Please design the post that carries a 20 kg robot arm above its cabinet. We need 300 a year.

Take z = 0 at the top of the base plate and the post's axis as centre. The cap plate's underside is at z = 855 mm, parallel to the base. Four M12 threads run right through the cap at ±50 mm in both directions, and the space under them must stay open.

A frame rail passes 78 mm behind the axis, and an air tank stands 89 mm in front of it.

The arm puts up to 1100 N m of bending into the top when it stops, and 740 N m at rest. At rest, the post's own bending may move the gripper, 1777 mm out, by no more than 0.5 mm. It stands indoors in a dry hall.

Stiffness decides this part. The post must be hollow for at least 112 mm across under the cap's threads, and stay within 78 mm of the axis at the back. A 150 mm square tube does both: 134 mm clear inside, 75 mm to each face.

With an 8 mm wall and rounded corners its second moment is about 14.4 million mm⁴. At 740 N m over 855 mm the top tilts 0.00021 rad, which is 0.37 mm at the gripper. Stress is no issue: 1100 N m over about 192,000 mm³ gives 6 MPa, so plain S235 will do.

I saw it from stock tube with two square cuts. There are no holes, since base and cap are welded to its ends. Powder coating follows the welding.

CAD program (build123d, mm):

```python
"""Column."""

from build123d import *

ARM_Z = 1125
DECK_Z = 220
COLUMN = 150
COLUMN_WALL = 8
COLUMN_BASE = (420, 240, 15)
COLUMN_CAP = 19
ARM_PLATE_T = 16
COLUMN_Z0, COLUMN_Z1 = DECK_Z + COLUMN_BASE[2], ARM_Z - ARM_PLATE_T - COLUMN_CAP


def box_section(w, h, wall, r, plane):
    with BuildSketch(plane) as section:
        RectangleRounded(w, h, r)
        RectangleRounded(w - 2 * wall, h - 2 * wall, r - wall, mode=Mode.SUBTRACT)
    return section.sketch


with BuildPart() as column:
    extrude(box_section(COLUMN, COLUMN, COLUMN_WALL, 2 * COLUMN_WALL, Plane.XY), COLUMN_Z1 - COLUMN_Z0)

result = column.part
```
